On a robot's base, six push switches release the joint brakes by hand. They sit on a circuit board inside, under a steel panel. Dust and wiping water must stay out, yet a finger must still work each switch. Datum: the panel's centre.

- Panel above: 66 × 112 mm, corner radius 9. Finger openings 14 mm across at x ±9, y −17, 0 and 17.
- Casting below: a flat face with a 48 × 84 mm window.
- Two M4 screws at (0, ±49) clamp the panel. Each has a steel ring, 7 mm outside and 2 mm high, that sets the gap between panel and casting.
- Four spacers, 6 mm outside, carry the board at (±17, ±34).
- Sealing aim: IP54.
- Quantity: 1,000 a year.

A gasket with six separate button seals would need many small parts. I use one soft sheet that seals the joint and also covers the finger openings, so the switches are pressed through it.

Closed-cell foam rubber suits both jobs: it yields to a finger and takes up no water. The sheet is 3 mm thick. The steel rings stop the panel at 2 mm, so the rim is squeezed by a third however hard the screws are turned. That rim is 9 mm wide at the sides and 14 mm at the ends.

The outline matches the panel, with 9 mm corners. The only holes are two of 7 mm for the rings and four of 5 mm for the spacers. Those four lie over the window, where nothing squeezes the sheet. Holes of the spacers' own 6 mm would miss the sealing aim, as water from the finger openings could creep down to the board. At 1 mm under the spacers' size, the foam grips them. A steel-rule die cuts it all in one stroke. The feel of the switches through the foam is to be tested.

CAD program (build123d, mm):

```python
"""Brake membrane."""

from collections import namedtuple
from types import SimpleNamespace as Sizes
from build123d import *

Ring = namedtuple("Ring", "bore outside width")  # a bearing, seal or shim
GASKET_T, FOAM_T, OIL_GASKET_T, NITRILE_T = 2, 3, 0.4, 0.5  # gaskets as fitted and as cut; they are drawn as cut
SPACERS = {"Gasket stop 4": Ring(4.3, 7, GASKET_T), "Gasket stop 6": Ring(6.4, 10, GASKET_T), "Cover sleeve": Ring(6.2, 8, 5),
           "Tilt shaft spacer": Ring(20.1, 25, 0.5), "Turn shaft spacer": Ring(8.1, 10, 2), "Bevel wheel shim": Ring(8.1, 14, 0.5), "Bevel pinion shim": Ring(8.1, 10, 0.5),
           "Turn bearing spacer": Ring(14, 15.9, 25),  # between the outer rings of the turn shaft's two front bearings
           "Main pinion sleeve": Ring(21.1, 25, 38.5), "Elbow pinion sleeve": Ring(16.1, 20, 26.5)}  # these two back a bearing's cone from the pinion's teeth
KEYPAD = Sizes(spot=(-228, 62), w=66, l=112, t=2, window=(48, 84), screws=[(0, 49), (0, -49)], posts=[(u, v) for u in (-17, 17) for v in (-34, 34)],
               buttons=[(u, v) for u in (-9, 9) for v in (-17, 0, 17)], board=(44, 78), drop=12, sockets=[(0, 33), (0, -33.5)])
COVER_W, COVER_Z, COVER_DEPTH, COVER_WALL, COVER_FLANGE, GASKET_T = 300, (10, 188), 98, 5, 8, 2


def block(size, holes=(), d=0, r=3):
    with BuildPart() as piece:
        with BuildSketch():
            RectangleRounded(*size[:2], r)
            if holes:
                with Locations(list(holes)):
                    Circle(d / 2, mode=Mode.SUBTRACT)
        extrude(amount=size[2])
    return piece.part


with BuildPart() as membrane:  # the buttons are pressed through it
    add(block((KEYPAD.w, KEYPAD.l, FOAM_T), KEYPAD.screws, SPACERS["Gasket stop 4"].outside, 9))
    with Locations(KEYPAD.posts):
        Hole(2.5)  # 1 mm under the spacers' size, so that the foam grips them

result = membrane.part
```
